Two jacks in a probe holder, force and sense, must be joined to one contact spring inside a narrow metal tube.

Take the front end of the joint on the spring as datum, y toward the jacks. The datum line runs along y through the wire's centre there, 0.2 mm off the spring's face.
- The spring offers 1.5 mm of flat length for solder.
- The jack tails are 1 mm thick, centred at y = 11.25 and 17.6. Each has a slot 0.5 mm wide along y. The wire's centre lies there 1.12 mm off the datum line: 1.1 mm up and 0.19 mm away from the side wall.
- All surrounding metal is at guard potential and must stay 0.4 mm away: a side wall 0.65 mm from the datum line, and a roof 1.33 mm above it that ends at y = 7.5.
- Fitted to the spring, it is pushed in lengthwise through the tube.
- 1 A, up to 230 °C.
- One per holder, 1,000 a year.

The wire has to climb 1.12 mm, but not before it has passed most of the tube's roof. So it starts with a straight foot of 3.2 mm, of which 1.5 mm lies on the spring. It then rises at only 9 degrees and levels out before the first tail. Where the roof ends, 0.48 mm of air remains; to the side wall it is 0.45.

The last 7.6 mm is straight and lies in both slots, ending 0.1 mm past the far tail. The two bends lie in one plane, with a radius of 2 mm, five wire diameters, so the plated copper does not crack. The joggle still passes through the tube, but with only 0.03 mm to spare under its roof.

Copper of 0.4 mm fits the 0.5 mm slots with room for solder. Its 18 mm have about 2.5 milliohm at room temperature and 4.6 at 230 °C, so 1 A costs 4.6 mW at most.

The model, in CadQuery:

```python
"""Link wire. From the spring's leg up into the slotted tails of both jacks, clear of the guard all the way.
Drawn flat: the origin is the datum, on the wire's centre, y runs toward the jacks, and x is the way the wire climbs, 10 degrees off upright."""

from math import cos, hypot, radians, sin
import cadquery as cq

PASSAGE_W = 1.68
MOUTH_Y = -32.2
SOLDER_GAP = 0.05
JACK_Y = (-3.6, -9.95)
TAIL_Z = -2.6
TAIL_SLOT = 0.5
INSULATOR_T = 0.25
SPRING_T = 0.1
SPRING_LEG = 11.8
SPRING_IN = 0.5
FOLD_R = 0.15
WIRE_D, WIRE_R, WIRE_SLOPE, WIRE_LAP, WIRE_FOOT, WIRE_OVER, WIRE_Z = 0.4, 2, 9, 1.5, 3.2, 0.6, -3.4
INSULATOR_X = SOLDER_GAP - PASSAGE_W / 2
SPRING_X = INSULATOR_X + INSULATOR_T + SOLDER_GAP + SPRING_T / 2
SPRING_Y = MOUTH_Y + SPRING_IN + SPRING_T / 2 + FOLD_R + SPRING_LEG
WIRE_X, WIRE_Y = SPRING_X + (SPRING_T + WIRE_D) / 2, SPRING_Y - WIRE_LAP
WIRE_RISE = hypot(WIRE_X, TAIL_Z + TAIL_SLOT - WIRE_D / 2 - WIRE_Z)
WIRE_RAMP = (WIRE_RISE - 2 * WIRE_R * (1 - cos(radians(WIRE_SLOPE)))) / sin(radians(WIRE_SLOPE))
WIRE_RUN = JACK_Y[0] + WIRE_OVER - WIRE_Y - WIRE_FOOT - WIRE_RAMP * cos(radians(WIRE_SLOPE)) - 2 * WIRE_R * sin(radians(WIRE_SLOPE))

slope = radians(WIRE_SLOPE)
bend = (WIRE_R * (1 - cos(slope)), WIRE_R * sin(slope))

path = (
    cq.Workplane("XY")
    .lineTo(0, WIRE_FOOT)
    .tangentArcPoint(bend)
    .line(WIRE_RAMP * sin(slope), WIRE_RAMP * cos(slope))
    .tangentArcPoint(bend)
    .line(0, WIRE_RUN)
)

result = cq.Workplane("XZ").circle(WIRE_D / 2).sweep(path)
```
